This oil-filled housing carries three parallel shafts of a truck power take-off and bolts to the transmission. From the centre of its 158.8 x 124 mm mounting face (x across, y up, z rearward), M10 studs stand at x ±36.5, z ±52.4 and at x ±71.4, z 0; a fixed 19.05 mm shaft lies at x 0, y 18, its bearings between faces at z -28.5 and 32; a fixed idler shaft, 17 mm in front and 25 behind, at 36.5, 64.3, between a bearing face at z -22 and a nut at -41.5; and the output axis at 94.7, 113.4. That axis takes a 72 mm bearing and a flange (four M8 on 88.9 mm, diagonal) at z -40.3, and a cover with 100 mm spigot (three M8 on 122 mm, at 30, 175 and 242 degrees) at 91.7. Inside turn a 93 mm wheel, a 68 mm idler and a 99 mm drum. A 1/8-27 NPT port in the barrel's side, at 30 degrees and z -6, brings oil to the gears; an M6 set screw from below, at x 0, z -52, holds the 19.05 mm shaft; and a 15.5 x 47 mm nameplate sits on the sloping top. The idler shaft loads it with 12 kN. Road spray; 4,000 a year.

Three shafts must stay in line under 12 kN, in a closed box that is open at the foot and at both ends of the barrel. Grey iron, sand-cast round one core, suits that shape at 4,000 a year. The parting runs across the barrel, with 1.5 degrees of draft on case and barrel, and every seat has stock for machining.

Walls are about 6 to 8 mm, but 5.4 mm under the nameplate and only 3.9 mm at the top edge of the relief for the nut at x 71.4. The barrel is cored to 103 mm, 2 mm clear of the drum. Metal is added mainly where something bears: round the shafts, under the flange screws, and in three ribs that carry the cover screws.

The input bore has one diameter through both walls, and the idler's steps down from 25 to 17 mm, so each pair is finished from one side. O-ring grooves in these bores keep the oil in. The nuts bear on 8.5 mm of foot. Two stud seats lie under the barrel, out of reach from above, so their reliefs are swept in from the side.

CAD program (CadQuery, mm):

```python
"""Housing."""

import cadquery as cq
from math import acos, atan2, cos, degrees, pi, radians, sin, tan


def polar(r, angle):
    return cq.Vector(r * cos(radians(angle)), r * sin(radians(angle)), 0)


MODULE = 3
HELIX = 15
PINION_TEETH = 18
IDLER_TEETH = 20
GEAR_TEETH = 29
TRANSVERSE = MODULE / cos(radians(HELIX))
INPUT, OUTPUT = cq.Vector(0, 18, 0), cq.Vector(94.7, 113.4, 0)  # axes: across the foot, above the mounting face
FIRST_MESH, SECOND_MESH = TRANSVERSE * (PINION_TEETH + IDLER_TEETH) / 2, TRANSVERSE * (IDLER_TEETH + GEAR_TEETH) / 2
SPAN = OUTPUT - INPUT
IDLER_ANGLE = degrees(atan2(SPAN.y, SPAN.x) + acos((FIRST_MESH**2 + SPAN.Length**2 - SECOND_MESH**2) / (2 * FIRST_MESH * SPAN.Length)))
IDLER = INPUT + polar(FIRST_MESH, IDLER_ANGLE)
STOCK, DRAFT, PARTING = 2, 1.5, -1.5
FOOT_LENGTH, FOOT_WIDTH, FOOT_THICK, FOOT_CORNER, FOOT_EDGE, FOOT_DRAFT = 158.8, 124, 10.4, 26, 3.8, 1.1
STUD_SIDE, STUD_ALONG, STUD_END, STUD_D = 52.4, 36.5, 71.4, 10.5  # hole pattern of the SAE J704 six-bolt opening
STUD_SEAT_D, STUD_SEAT_Y = 20.5, 8.5  # for the mounting kit's M10 lock nuts: 15 across flats, flange 19
OPEN_STUDS = [(-STUD_END, 0), (-STUD_ALONG, -STUD_SIDE), (-STUD_ALONG, STUD_SIDE), (STUD_ALONG, -STUD_SIDE)]
SHADED_STUDS = [(STUD_END, 0), (STUD_ALONG, STUD_SIDE)]  # under the barrel
SWEPT_SEAT_D, SWEPT_SEAT_HIGH, SWEPT_TRAVEL = 50, 10, 22  # their seats are swept from the side
SWEPT_END, SWEPT_SIDE = STUD_END + (SWEPT_SEAT_D - STUD_SEAT_D) / 2, STUD_SIDE - SWEPT_TRAVEL / 2
NUT_HEADROOM, NUT_BACKING = 24, 1.5  # a nut passes over the end stud's tip; the room is set back behind this relief, which leaves 3.9 of wall
CASE_Z, CASE_EDGE, CASE_BEND, CASE_BLEND = (-38.7, 42), 12.7, 25, 4.5
CASE = [(-62.5, -8), (-62.5, 24), (-53.3, 48.7), (13, 107.5), (60, 130.4), (110, 69.4), (61.8, 26.8), (61.8, -8)]
WALL, ROOM_Z, ROOM_EDGE, ROOM_D, ROOM_FRONT = 7, (-31, 34.5), 5, 103, -26.5
BARREL_R, BARREL_END, JOINT = 59.7, 91.7, -40.3
RIB_R, RIB_BLEND, RIB_FRONT, NOSE_BLEND, LUG_CIRCLE, LUG_ANGLES = 11.2, 20, -7.7, 6, 61, (175, 242, 30)
LUGS = [polar(LUG_CIRCLE, a) for a in LUG_ANGLES]
INPUT_BOSS_R, IDLER_BOSS_R, NUT_SEAT, REAR_BOSS_Z = 17.3, 15.5, -41.5, 48
INPUT_FACES, IDLER_FACE = (-28.5, 32), -22  # inner bosses
PLATE_AT = cq.Vector(17.1, 107.2, -0.5)
PLATE_SLOPE = 27
PLATE_FLAT = 8.6
PORT_D = 10.24  # 1/8-27 NPT, drawn without its taper
LUBE_Z, LUBE_SEAT, LUBE_SEAT_D = -6, 68, 18  # sprays the gears
SET_SCREW_D = 6
SET_SCREW_Z = -52
SCREW_D = 8
SCREW_CIRCLE = 44.45
FLANGE_SCREWS = [polar(SCREW_CIRCLE, a) for a in (45, 135, 225, 315)]
SCREW_PITCH, FLANGE_TAP, COVER_TAP = 1.25, 13.8, 18
FLANGE_PAD_R = 46
SPIGOT_D = 100
SPIGOT_Z = 82.5
BALL_D = 72
GROOVE_DEPTH = 2
GROOVE_WIDTH = 3.3
LEAD_IN = 1.2
PIN_D = 19.05
PIN_RINGS = (-41, 53)
TAPER_BORE = 17
IDLER_HEAD_D = 25
IDLER_RINGS = (-33, 41)


def nearest(x, y):
    return cq.selectors.NearestToPointSelector((x, y, 0))


def outline(points):
    """The (radius, z) corners of a turned outline, with its chamfers cut."""
    corners, out = [cq.Vector(p[0] / 2, p[1], 0) for p in points], []
    for k, (p, c) in enumerate(zip(points, corners)):
        beside = corners[k - 1], corners[(k + 1) % len(points)]
        out += [c + (b - c).normalized() * p[2] for b in beside] if len(p) > 2 and p[2] > 0 else [c]
    return [(v.x, v.y) for v in out]


def turned(points):
    """A solid of revolution; a point's third number is its chamfer, or its fillet if negative."""
    corners = outline(points)
    section = cq.Sketch().polygon(corners + corners[:1])
    for d, z, corner in (p for p in points if len(p) > 2 and p[2] < 0):
        section = section.vertices(nearest(d / 2, z)).fillet(-corner).reset()
    return cq.Workplane("XZ").placeSketch(section).revolve(360, (0, 0, 0), (0, 1, 0))


def ring(bore, d, z0, z1):
    return turned([(bore, z0), (d, z0), (d, z1), (bore, z1)])


def seal_groove(d, z):
    return ring(d, d + 2 * GROOVE_DEPTH, z - GROOVE_WIDTH / 2, z + GROOVE_WIDTH / 2)


def ribbed(less=0):
    """The barrel's section with its three screw ribs."""
    section = cq.Sketch().circle(BARREL_R - less).push(LUGS).circle(RIB_R - less).reset().clean()
    for angle in LUG_ANGLES:
        for side in (-10, 10):
            root = polar(BARREL_R, angle + side)
            section = section.vertices(nearest(root.x, root.y)).fillet(RIB_BLEND + less).reset()
    return section


def case_section():
    """The sloping gear case, blended into the barrel."""
    corners = CASE[::-1]
    return (
        cq.Sketch()
        .polygon(corners + corners[:1])
        .vertices(cq.selectors.BoxSelector((-100, 0, -1), (20, 200, 1)))
        .fillet(CASE_BEND)
        .reset()
        .push([OUTPUT])
        .circle(BARREL_R)
        .reset()
        .clean()
        .vertices(nearest(*CASE[6]))
        .fillet(6)
        .reset()
        .vertices(nearest(35, 118))
        .fillet(CASE_EDGE)
        .reset()
        .vertices(nearest(93, 54))
        .fillet(8)
        .reset()
    )


def drafted(section, z0, z1, draft=DRAFT):
    """A section drawn from z0 to z1, narrowing as it goes."""
    solid = cq.Workplane("XY").placeSketch(section).extrude(abs(z1 - z0), taper=draft)
    if z1 < z0:
        solid = solid.mirror("XY")
    return solid.translate((0, 0, z0))


def end_edges(body, z, above=-1e3):
    """The edges around the end face at z."""
    return body.faces(">Z" if z > PARTING else "<Z").edges().filter(lambda e: e.Center().y > above)


def new_edges(body, *parts):
    """The edges of a union that none of its parts had."""
    old = cq.Compound.makeCompound([e for p in parts for e in p.edges().vals()])
    return body.edges().filter(lambda e: old.distance(cq.Vertex.makeVertex(*e.positionAt(0.5).toTuple())) > 1e-3)


def foot(z):
    """Half of the mounting foot, from the parting to its side at z, with the input shaft's boss."""
    low = -STOCK - 1.2
    section = (
        cq.Sketch()
        .push([(0, (low + FOOT_THICK) / 2)])
        .rect(FOOT_LENGTH, FOOT_THICK - low)
        .reset()
        .push([INPUT])
        .circle(INPUT_BOSS_R)
        .reset()
        .push([(0, INPUT.y / 2)])
        .rect(2 * INPUT_BOSS_R, INPUT.y)
        .reset()
        .clean()
        .vertices(cq.selectors.BoxSelector((-20, FOOT_THICK - 0.1, -1), (20, FOOT_THICK + 0.1, 1)))
        .fillet(5.5)
        .reset()
    )
    half = drafted(section, PARTING, z, FOOT_DRAFT)
    half = end_edges(half, z).filter(lambda e: abs(e.Center().x) > 75).fillet(FOOT_CORNER)
    return end_edges(half, z, 5).fillet(FOOT_EDGE)


def case_half(wall, side):
    """Gear case and foot on one side of the parting."""
    case = end_edges(drafted(case_section(), PARTING, wall), wall, 0).fillet(CASE_EDGE)
    case = case.cut(cq.Workplane("XY").box(400, 50, 400, centered=(True, False, True)).translate((0, 1 - 50, 0)))
    base = foot(side)
    return (
        new_edges(case.union(base), case, base)
        .filter(lambda e: e.Center().y > 5 and abs(e.Center().z - PARTING) > 1)
        .fillet(CASE_BLEND)
    )


def web(grow=0):
    """The nut's boss and its rib, seen along the shafts; x runs from the input shaft to the idler."""
    r, low, near = IDLER_BOSS_R + 0.4 + grow, -2.8 - grow, 3 - grow
    return (
        cq.Sketch()
        .push([(FIRST_MESH, 0)])
        .circle(r)
        .reset()
        .push([((near + FIRST_MESH) / 2, (low + r) / 2)])
        .rect(FIRST_MESH - near, r - low)
        .reset()
        .clean()
        .vertices("<X")
        .fillet(4 + grow)
        .reset()
        .vertices(nearest(FIRST_MESH - r, 0))
        .fillet(4 - grow)
        .reset()
    )


def front_rib():
    """The nut's boss, and the rib that climbs from it to the input shaft's boss."""
    wall = CASE_Z[0] + 0.1
    boss = drafted(web(), wall + 1, NUT_SEAT, 4)
    flare = cq.Workplane("XY", origin=(0, 0, wall)).placeSketch(web(3)).extrude(2)
    rib = new_edges(boss.union(flare), boss, flare).fillet(2.4)
    section = (
        cq.Sketch()
        .polygon([(-3, -12), (-1, -61.5), (14, -61.5), (16.5, -12), (-3, -12)])
        .vertices(nearest(14, -61.5))
        .fillet(10)
        .reset()
        .vertices(nearest(-1, -61.5))
        .fillet(3)
        .reset()
    )
    face = next(iter(section)).moved(cq.Plane.named("YZ", (8, 0, 0)).location)
    slope = cq.Vector(38, 0, 20.5)
    return (
        rib.union(cq.Workplane(obj=cq.Solid.extrudeLinear(face, slope)))
        .cut(cq.Workplane("XY").box(400, 400, 100, centered=(True, True, False)).translate((0, 0, wall + 2)))
        .rotate((0, 0, 0), (0, 0, 1), IDLER_ANGLE)
        .translate(INPUT)
    )


def rib_noses():
    """The front ends of the screw ribs, rounded and blended into the barrel."""
    toe, root = RIB_FRONT - NOSE_BLEND, BARREL_R - 0.4
    blend = (
        cq.Workplane("XZ")
        .moveTo(0, toe)
        .lineTo(root, toe)
        .threePointArc(
            (root + NOSE_BLEND * (1 - cos(pi / 4)), toe + NOSE_BLEND * sin(pi / 4)),
            (root + NOSE_BLEND, RIB_FRONT),
        )
        .lineTo(root, RIB_FRONT + 3)
        .lineTo(0, RIB_FRONT + 3)
        .close()
        .revolve(360, (0, 0, 0), (0, 1, 0))
        .intersect(drafted(ribbed(0.2), PARTING, toe))
    )
    noses = end_edges(drafted(ribbed(), PARTING, RIB_FRONT), RIB_FRONT).fillet(3)
    return noses.union(blend)


def housing_casting():
    """The housing's outside as cast."""
    case = case_half(CASE_Z[1], FOOT_WIDTH / 2)
    barrel = drafted(ribbed(), PARTING, BARREL_END + STOCK).translate(OUTPUT)
    casting = new_edges(case.union(barrel), case, barrel).filter(lambda e: e.Center().z > 0).fillet(2.5)
    casting = casting.union(case_half(CASE_Z[0], -FOOT_WIDTH / 2))
    casting = casting.union(front_rib())
    casting = casting.union(rib_noses().translate(OUTPUT))
    # boss of the lubrication port
    lube_boss = turned([(0, PARTING), (2 * RIB_R - 0.5, PARTING), (2 * RIB_R - 2, LUBE_Z - 13, 2), (0, LUBE_Z - 13)])
    casting = casting.union(lube_boss.translate(OUTPUT + LUGS[2]))
    pad = turned([(0, -36), (2 * FLANGE_PAD_R + 4, -36), (2 * FLANGE_PAD_R, JOINT - STOCK), (0, JOINT - STOCK)])
    casting = casting.union(pad.translate(OUTPUT))
    screw_boss = turned([(0, -28), (23, -28), (18, JOINT - STOCK), (0, JOINT - STOCK)])
    for at in FLANGE_SCREWS:
        casting = casting.union(screw_boss.translate(OUTPUT + at))
    # this boss stands on the flat wall, and is blended into it
    wall_boss = turned([(0, -36), (27, -36), (27, CASE_Z[0] + 0.2), (21.5, CASE_Z[0] + 0.2, -2), (20.5, JOINT - STOCK), (0, JOINT - STOCK)])
    casting = casting.union(wall_boss.translate(OUTPUT + FLANGE_SCREWS[2]))
    nut_boss = turned([(0, NUT_SEAT), (2 * IDLER_BOSS_R, NUT_SEAT), (2 * IDLER_BOSS_R - 1, NUT_SEAT - STOCK), (0, NUT_SEAT - STOCK)])
    rear_boss = turned([(0, 38), (IDLER_HEAD_D + 16, 38), (IDLER_HEAD_D + 12, REAR_BOSS_Z, 1.5), (0, REAR_BOSS_Z)])
    return casting.union(nut_boss.translate(IDLER)).union(rear_boss.translate(IDLER))


def housing_room():
    # The cored room for gears and clutch
    corners = [(CASE[0][0], -40), *CASE[1:-2], (CASE[-2][0], CASE[-2][1] + NUT_BACKING), (CASE[-1][0], -40)]
    room = (
        cq.Workplane("XY", origin=(0, 0, ROOM_Z[0]))
        .polyline(corners[::-1])
        .close()
        .offset2D(-WALL - 0.5, "intersection")
        .extrude(ROOM_Z[1] - ROOM_Z[0])
        .edges()
        .fillet(ROOM_EDGE)
    )
    clutch = turned([(0, -60), (BALL_D - 2 * STOCK, -60), (BALL_D - 2 * STOCK, ROOM_FRONT), (ROOM_D, ROOM_FRONT, -4), (ROOM_D, SPIGOT_Z - 6),
                     (SPIGOT_D - 2 * STOCK, SPIGOT_Z - 2), (SPIGOT_D - 2 * STOCK, 115), (0, 115)])
    room = room.union(clutch.translate(OUTPUT))
    room = room.cut(ring(BALL_D - 2 * STOCK, ROOM_D + 8, ROOM_Z[0] - 1, ROOM_FRONT).translate(OUTPUT))
    screw_boss = turned([(0, ROOM_FRONT - 1), (18, ROOM_FRONT - 1), (14, ROOM_FRONT + 5.5), (0, ROOM_FRONT + 5.5)])
    for at in FLANGE_SCREWS:
        room = room.cut(screw_boss.translate(OUTPUT + at))
    for wall, face, way in zip(ROOM_Z, INPUT_FACES, (1, -1)):
        input_boss = turned([(0, wall - way), (36, wall - way), (30, face + way * STOCK), (0, face + way * STOCK)])
        room = room.cut(input_boss.translate(INPUT))
    idler_boss = turned([(0, ROOM_Z[0] - 1), (34, ROOM_Z[0] - 1), (23.5, IDLER_FACE), (22, IDLER_FACE + STOCK), (0, IDLER_FACE + STOCK)])
    return room.cut(idler_boss.translate(IDLER))


PLATE_PLANE = cq.Plane(PLATE_AT, xDir=polar(1, PLATE_SLOPE), normal=polar(1, PLATE_SLOPE + 90))
LUBE_PLANE = cq.Plane(OUTPUT + LUGS[2].normalized() * LUBE_SEAT + cq.Vector(0, 0, LUBE_Z), xDir=(0, 0, 1), normal=LUGS[2].normalized())
FLANGE_RING_SEAT = (BALL_D + 2 * GROOVE_WIDTH, JOINT + GROOVE_DEPTH)


def tapped(d, pitch, z, depth):
    """A blind tapped hole from the face at z, with the tap drill's run-out; a negative depth points to -z."""
    way, drill = 1 if depth > 0 else -1, d - pitch
    floor = z + depth + way * 1.6 * pitch
    return turned([(0, z), (d, z), (d, z + depth), (drill, z + depth), (drill, floor), (0, floor + way * 0.18 * drill)])


def upward(points, d, height, y=0):
    """Round cutters that rise from y at the (x, z) points."""
    return cq.Workplane("XZ", origin=(0, y, 0)).pushPoints(points).circle(d / 2).extrude(-height)


part = housing_casting().cut(housing_room())
part = part.intersect(cq.Workplane("XY").box(400, 300, 100 + BARREL_END, centered=(True, False, False)).translate((0, 0, -100)))

# output: flange joint, ball bearing and spigot
for cutter in (
    ring(0, 2 * SCREW_CIRCLE + 24, JOINT - 5, JOINT),
    ring(0, FLANGE_RING_SEAT[0], JOINT, FLANGE_RING_SEAT[1]),
    ring(0, BALL_D, JOINT, ROOM_FRONT + 1),
    turned([(0, SPIGOT_Z - 6), (SPIGOT_D, SPIGOT_Z - 6), (SPIGOT_D, BARREL_END - LEAD_IN), (SPIGOT_D + 2 * LEAD_IN * tan(pi / 6), BARREL_END), (0, BARREL_END)]),
):
    part = part.cut(cutter.translate(OUTPUT))
for at in FLANGE_SCREWS:
    part = part.cut(tapped(SCREW_D, SCREW_PITCH, JOINT, FLANGE_TAP).translate(OUTPUT + at))
for at in LUGS:
    part = part.cut(tapped(SCREW_D, SCREW_PITCH, BARREL_END, -COVER_TAP).translate(OUTPUT + at))

# input shaft
part = part.cut(ring(0, PIN_D, -FOOT_WIDTH, FOOT_WIDTH).translate(INPUT))
part = part.cut(ring(0, 40, *INPUT_FACES).translate(INPUT))
for z in PIN_RINGS:
    part = part.cut(seal_groove(PIN_D, z).translate(INPUT))

# idler
part = part.cut(ring(0, 2 * IDLER_BOSS_R + 1, NUT_SEAT - 5, NUT_SEAT).translate(IDLER))
part = part.cut(ring(0, TAPER_BORE, NUT_SEAT, IDLER_FACE).translate(IDLER))
part = part.cut(ring(0, IDLER_HEAD_D, IDLER_FACE, REAR_BOSS_Z).translate(IDLER))
for z, d in zip(IDLER_RINGS, (TAPER_BORE, IDLER_HEAD_D)):
    part = part.cut(seal_groove(d, z).translate(IDLER))

# mounting studs and their seats
part = part.cut(upward(OPEN_STUDS + SHADED_STUDS, STUD_D, FOOT_THICK + 1))
part = part.cut(upward(OPEN_STUDS, STUD_SEAT_D, 25, STUD_SEAT_Y))
part = part.cut(upward([(SWEPT_END, 0)], SWEPT_SEAT_D, NUT_HEADROOM, STUD_SEAT_Y))
part = part.cut(
    cq.Workplane("XY", origin=(STUD_ALONG, STUD_SEAT_Y + SWEPT_SEAT_HIGH / 2, SWEPT_SIDE))
    .slot2D(SWEPT_TRAVEL + SWEPT_SEAT_HIGH, SWEPT_SEAT_HIGH)
    .extrude(SWEPT_TRAVEL)
)
part = part.cut(upward([(0, SET_SCREW_Z)], SET_SCREW_D, INPUT.y))

# plate flat and lubrication port
part = part.cut(cq.Workplane(PLATE_PLANE).center(PLATE_FLAT - 25 / 2, 0).box(25, 100, 20, centered=(True, True, False)))
part = part.cut(cq.Workplane(LUBE_PLANE).circle(LUBE_SEAT_D / 2).extrude(10))
part = part.cut(cq.Workplane(LUBE_PLANE).circle(PORT_D / 2).extrude(42 / 2, both=True))

result = part
```
